Skippers turn a fuel valve with this handle, which also shows the position; 20,000 a year, exposed to salt spray. It goes on a 7.92 mm stem from the front of a panel. The stem's tip is the datum: two flats lie 2.8 and 3.2 mm from the axis there, lean outwards by 4 degrees each going down and are 5.6 mm long, and an M4 thread runs 9.5 mm deep for a pan-head screw, 10 mm long with an 8 mm head. The handle must point to the side of the 2.8 mm flat. The panel's front can be as close as 7 mm below the tip, and 6 mm at the handle's end, and its 12 mm hole should be hidden. The handle may sweep a 55 mm radius. It must take 1.5 N·m of turning, and 100 N pressed towards the panel 44 mm from the axis.

Blade, hub, pointer and a shaped socket in one piece suit a hot-chamber zinc die casting, plated against the spray. The dies part just above the bevelled underside, with 1.5 degrees of draft.

The blade reaches 50 mm, so 1.5 N·m needs 34 N at 44 mm. Where it is lowest, 15 mm out, it is about 3.6 mm thick and 7.2 mm high: 100 × 29 / (3.6 × 7.2² / 6) = 93 MPa, well within zinc. The 22.5 mm hub hides the panel hole, and a pointer stands out opposite the blade. A ring cored from below keeps the hub's walls even.

The socket is 5.5 mm deep and tapers like the flats. It leaves 0.5 mm over the stem's end, so the screw pulls the flats tight before anything bottoms. Play is left only at the round sides. Its flats are unequal too, so it seats fully one way only; turned round, it still wedges on about 1 mm high. The pointer would then show the opposite position, and an open valve could read as off. Each handle is therefore packed with a fitting note: "Try the handle on both ways round. Screw it on only where it sits lower, or an open valve may read as off." The shape alone doesn't stop a fitter who skips the note. The screw's head sits in a recess 1.6 mm deep.

CAD program (CadQuery, mm):

```python
"""Lever; its origin is on the stem's axis in the underside, 5 mm below the stem's tip. Z points away from the panel, X along the pointer."""

from math import radians, tan
import cadquery as cq

BREAK = 0.2
GUIDE_D = 8
STEM_D = GUIDE_D - 0.08
FLATS = (2.8, -3.2)
FLAT_TAPER = 4
HUB_D, HUB_TOP_D, HUB_H, BELL_R, SKIRT_H, SKIRT_R = 22.5, 11.6, 9.3, 11, 2.4, 1
BLADE_REACH, BLADE_T, BLADE_BLEND = 49.8, 3.8, 6
BLADE_DIP, DIP_R, BLADE_CREST, CREST_R = (-15, 6.7), 14, (-47.8, 14.6), 11.5
POINTER_RIDGE = [(14.7, 0), (14.5, SKIRT_H), (9.4, 5.5), (5.5, 9.2)]  # reach and height
POINTER_ANGLE, POINTER_LENGTH, POINTER_R = 38, 6, 0.5
LEVER_DRAFT, LEVER_R, BEVEL, SINK_D, SINK_DEPTH = 1.5, 0.6, 0.4, 8.6, 1.6
SCREW_HOLE, KEY_DEPTH, KEY_PLAY = 4.5, 5.5, 0.07  # socket for the stem, with play at its round sides only
KEY_DRAW = 0.5  # room over the stem's end, so that the tapered flats seat first
CORE_IN, CORE_OUT, CORE_HIGH, CORE_LOW = 6.5, 9.6, 4.2, 1.2  # ring cored from below


def slope(angle):
    return tan(radians(angle))


def half_section(*corners):
    """One side of a round shape, from its corners as (diameter, place along the axis)."""
    return cq.Workplane("YZ").polyline([(d / 2, z) for d, z in corners]).close()


def make_pointer():
    sections = []
    for reach, height in POINTER_RIDGE:
        root, half = reach - POINTER_LENGTH, POINTER_LENGTH * slope(POINTER_ANGLE)
        vee = (
            cq.Sketch()
            .polygon([(reach, 0), (root, half), (root, -half), (reach, 0)])
            .vertices(">X")
            .fillet(LEVER_R)
            .reset()
            .wires()
            .val()
        )
        sections.append(vee.moved(cq.Location((0, 0, height))))
    foot = cq.Workplane(obj=cq.Solid.makeLoft(sections[:2]))
    ridge = cq.Workplane(obj=cq.Solid.makeLoft(sections[1:]))
    return (
        foot.union(ridge)
        .edges(cq.selectors.BoxSelector((9, -9, SKIRT_H - 0.1), (20, 9, SKIRT_H + 0.1)))
        .fillet(POINTER_R)
    )


pointer = make_pointer()

# bell hub
skirt = (HUB_D / 2 - SKIRT_H * slope(LEVER_DRAFT), SKIRT_H)
bell = cq.Workplane().moveTo(*skirt).radiusArc((HUB_TOP_D / 2, HUB_H), BELL_R)
neck = bell.val().endPoint() + bell.val().tangentAt(1) * 4
profile = bell.lineTo(neck.x, neck.y).lineTo(0, neck.y).lineTo(0, 0).lineTo(HUB_D / 2, 0).close()
half = (
    cq.Sketch()
    .face(profile.val())
    .vertices(cq.selectors.NearestToPointSelector((*skirt, 0)))
    .fillet(SKIRT_R)
)
lever = cq.Workplane("YZ").placeSketch(half).revolve(360, (0, 0, 0), (0, 1, 0))

# blade
blade_top = BLADE_T / 2 - 2 * HUB_H * slope(LEVER_DRAFT)
blade = (
    cq.Workplane("YZ")
    .polyline([(-BLADE_T / 2, 0), (BLADE_T / 2, 0), (blade_top, 2 * HUB_H), (-blade_top, 2 * HUB_H)])
    .close()
    .extrude(-BLADE_REACH - 1)
)
lever = (
    lever.union(blade)
    .edges(cq.selectors.BoxSelector((-12, -2, 0.1), (-3, 2, HUB_H + 3)))
    .fillet(BLADE_BLEND)
)

# outline of blade and hub from the side
shoulder = (-HUB_TOP_D / 2 - 1, HUB_H)
side = cq.Sketch().polygon(
    [(-BLADE_REACH, 0), (HUB_D, 0), (HUB_D, HUB_H), shoulder, BLADE_DIP, BLADE_CREST, (-BLADE_REACH, 0)]
)
for corner, radius in ((BLADE_CREST, CREST_R), (BLADE_DIP, DIP_R), (shoulder, DIP_R)):
    side = side.reset().vertices(cq.selectors.NearestToPointSelector((*corner, 0))).fillet(radius)
lever = lever.intersect(cq.Workplane("XZ", origin=(0, HUB_D, 0)).placeSketch(side).extrude(2 * HUB_D))

# the blade's upper edges run on smoothly around the top of the hub
lever = (
    lever.edges()
    .filter(lambda e: e.Center().x < -16 and e.Center().z > 0.1 and abs(e.Center().y) > 1)
    .fillet(LEVER_R)
)

# the seam of pointer and hub is one smooth chain, taken by its two feet
lever = (
    lever.union(pointer)
    .edges(cq.selectors.BoxSelector((10, -4, 0.1), (11.5, 4, 1.5)))
    .fillet(POINTER_R)
)
lever = lever.faces("<Z").edges().chamfer(BEVEL)

# cored ring
lean = slope(2 * LEVER_DRAFT)
core = (
    cq.Sketch()
    .polygon([
        (CORE_IN, 0),
        (CORE_OUT, 0),
        (CORE_OUT - CORE_LOW * lean, CORE_LOW),
        (CORE_IN + CORE_HIGH * lean, CORE_HIGH),
        (CORE_IN, 0),
    ])
    .vertices("not <Y")
    .fillet(LEVER_R)
)
lever = lever.cut(cq.Workplane("YZ").placeSketch(core).revolve(360, (0, 0, 0), (0, 1, 0)))

# socket, tapered like the stem's flats; turned round it still wedges on, about 1 mm high,
# so the fitting note says to try both ways and keep the lower one
socket_d = STEM_D + 2 * KEY_PLAY
draw, spread = KEY_DRAW * slope(FLAT_TAPER), KEY_DEPTH * slope(FLAT_TAPER)
flats = (
    cq.Workplane("XZ")
    .polyline([
        (FLATS[1] + draw - spread, 0),
        (FLATS[0] - draw + spread, 0),
        (FLATS[0] - draw, KEY_DEPTH),
        (FLATS[1] + draw, KEY_DEPTH),
    ])
    .close()
    .extrude(HUB_D, both=True)
)
socket = (
    half_section((0, 0), (socket_d + 2 * spread, 0), (socket_d, KEY_DEPTH), (0, KEY_DEPTH))
    .revolve(360, (0, 0, 0), (0, 1, 0))
    .intersect(flats)
)
lever = lever.cut(socket)

# screw hole and the sink for its head
floor = HUB_H - SINK_DEPTH
screw = half_section(
    (0, KEY_DEPTH), (SCREW_HOLE, KEY_DEPTH), (SCREW_HOLE + BREAK, floor), (SINK_D - BREAK, floor),
    (SINK_D, HUB_H), (0, HUB_H)
).revolve(360, (0, 0, 0), (0, 1, 0))
lever = lever.cut(screw)

result = lever
```
